Users bolt their own grippers to the end of a small training robot, and change them often. This is the face they bolt to.
- Tool side: ISO 9409-1-31.5, so a 40 h8 rim, a 20 H7 recess, M5 threads and one 5 H7 pin hole on a 31.5 mm circle.
- Robot side: the output of a strain wave gear, 24 mm across, with four M3 threads on 13 mm. The gear's fixed case, 38 mm across, ends 3 mm behind the output face.
- The tool face lies 10 mm in front of the output face.
- Load: 3 kg with its centre 60 mm out; 8 N m peak about the axis.
- The technician sets this axis to zero by eye against a line on the gear case.
- Handled daily, dry rooms.
- 1,500 a year.

Threads that are used daily and a bare rim call for stainless steel; 303 turns well. Turning also gives rim, recess and rear pilot on one axis.

The front follows the standard: seven M5 threads and the pin hole on 31.5 mm. The threads are blind, 8 mm deep in holes drilled 9.5 mm deep; a rear skirt makes the part 12 mm thick there. That skirt reaches 2 mm back over the gear's output and centres on it, 1 mm short of the fixed case. Through threads would be a hazard: a user's screw that enters more than 13 mm would press on that case and jam the axis. In a blind thread it stops at the thread's end, and its head stands off the gripper.

The recess is 7 mm deep and leaves a 3 mm floor for the four M3 screws, whose heads stay inside it. Of class 12.9 and tightened to 3.5 kN each, they hold 4 x 3,500 x 0.12 x 0.0065 = 11 N m, against 8; the gear's small screw circle allows no more. A line 0.2 mm deep on the rim marks zero.

CAD program (CadQuery, mm):

```python
"""Tool flange."""

import math
import cadquery as cq

FLANGE_DISTANCE = 75
STOCK = 1.5
LEAD_IN = 0.5
PITCH = 0.8  # M5
CLEARANCE = 3.4  # M3
NOTCH_L = 5
NOTCH_ANGLE = 120
NOTCH_CUTTER = 8
LINE_DEPTH = 0.2
OUT_D, OUT_PCD, OUT_COUNT = 24, 13, 4
PILOT = 2
A6_OUT = 65
OUT_WALL = 3
FLANGE_D, FLANGE_SLIP, FLANGE_RECESS_D, FLANGE_PCD, FLANGE_PIN = 40, 0.03, 20, 31.5, 5
FLANGE_T = FLANGE_DISTANCE - A6_OUT


def blind_hole(d, depth, drill_size, drill_depth):
    """The metal that a tapped or reamed hole takes away, with its drill's tip."""
    r, small = d / 2, drill_size / 2
    return (
        cq.Workplane("XZ")
        .polyline([
            (0, STOCK), (r, STOCK), (r, -depth), (small, -depth),
            (small, -drill_depth), (0, -drill_depth - 0.3 * drill_size),
        ])
        .close()
        .revolve(360, (0, 0, 0), (0, 1, 0))
        .val()
    )


r_out = OUT_D / 2
r_flange = (FLANGE_D - FLANGE_SLIP) / 2
r_recess = FLANGE_RECESS_D / 2

piece = (
    cq.Workplane("XZ")
    .polyline([
        (0, 0),
        (r_out, 0),
        (r_out, -PILOT + 0.3),
        (r_out + 0.3, -PILOT),
        (r_flange - LEAD_IN, -PILOT),
        (r_flange, -PILOT + LEAD_IN),
        (r_flange, FLANGE_T - LEAD_IN),
        (r_flange - LEAD_IN, FLANGE_T),
        (r_recess + LEAD_IN, FLANGE_T),
        (r_recess, FLANGE_T - LEAD_IN),
        (r_recess, OUT_WALL),
        (0, OUT_WALL),
    ])
    .close()
    .revolve(360, (0, 0, 0), (0, 1, 0))
)

# tool screws: blind, so that no screw reaches the gear's fixed case
thread = blind_hole(5, 8, 5 - PITCH, 8 + 1.5 * PITCH + 0.25)
threads = (
    cq.Workplane("XY", origin=(0, 0, FLANGE_T))
    .polarArray(FLANGE_PCD / 2, 45, 270, 7)
    .eachpoint(lambda loc: thread.moved(loc), True)
)

# tool pin
pin = cq.Workplane(obj=blind_hole(FLANGE_PIN, 6, FLANGE_PIN - 0.2, 6 + 1)).translate(
    (FLANGE_PCD / 2, 0, FLANGE_T)
)

# output screws
screws = (
    cq.Workplane("XY", origin=(0, 0, OUT_WALL + STOCK))
    .polarArray(OUT_PCD / 2, 0, 360, OUT_COUNT)
    .circle(CLEARANCE / 2)
    .extrude(-(STOCK + OUT_WALL + 0.2))
)

# A6 zero line
notch_h = NOTCH_CUTTER / 2 / math.tan(math.radians(NOTCH_ANGLE / 2))
notch = (
    cq.Workplane(cq.Plane(
        origin=(FLANGE_D / 2 - LINE_DEPTH, 0, NOTCH_L / 2 - PILOT),
        xDir=(0, 0, 1),
        normal=(1, 0, 0),
    ))
    .workplane(offset=0.01 * notch_h)
    .slot2D(NOTCH_L + 0.01 * NOTCH_CUTTER, 0.01 * NOTCH_CUTTER)
    .workplane(offset=0.99 * notch_h)
    .slot2D(NOTCH_L + NOTCH_CUTTER, NOTCH_CUTTER)
    .loft(ruled=True)
)

result = piece.cut(threads).cut(pin).cut(screws).cut(notch)
```
